Two flat guard tiers on a drone must stand 29 mm apart, held by three posts at each of four propellers, which makes 2,400 posts a year. Each stands 52 mm from a propeller axis whose blade tips reach 43 mm, on a laminate strip 5 mm wide. An M3 screw enters it 6 mm from below and an M3 stud 6.75 mm from above. The posts are visible, take knocks from walls, and count towards a tight take-off mass.

The 5 mm strip sets the diameter: a 5 mm round post covers it without overhang and stays 6.5 from the blade tips.

Turned 6061-T6 gives good threads at little mass. One post weighs about 1 g, so the twelve come to some 12 g; in steel they would weigh 36.

Length is 29, with M3 threads 9.5 deep at both ends. The stud uses 6.75 of that and cannot bottom. The wall outside the thread is 1.0. The 2.5 tapping drill goes in from both ends until the holes meet, which takes out the middle of the bar as well. Ends are chamfered by 0.3, and the post is anodised red.

The model, in CadQuery:

```python
"""Lower post."""

import cadquery as cq

POST_D = 5
LOWER_POST_L = 29
POST_THREAD_L = 9.5
EDGE_BREAK = 0.3
M3_CORE = 2.5

result = (
    cq.Workplane("XY")
    .circle(POST_D / 2)
    .extrude(LOWER_POST_L)
    .edges("%CIRCLE")
    .chamfer(EDGE_BREAK)
    .faces(">Z")
    .workplane()
    .hole(M3_CORE)
    .faces(">Z")
    .workplane()
    .hole(3, POST_THREAD_L)  # M3
    .faces("<Z")
    .workplane()
    .hole(3, POST_THREAD_L)  # M3
)
```
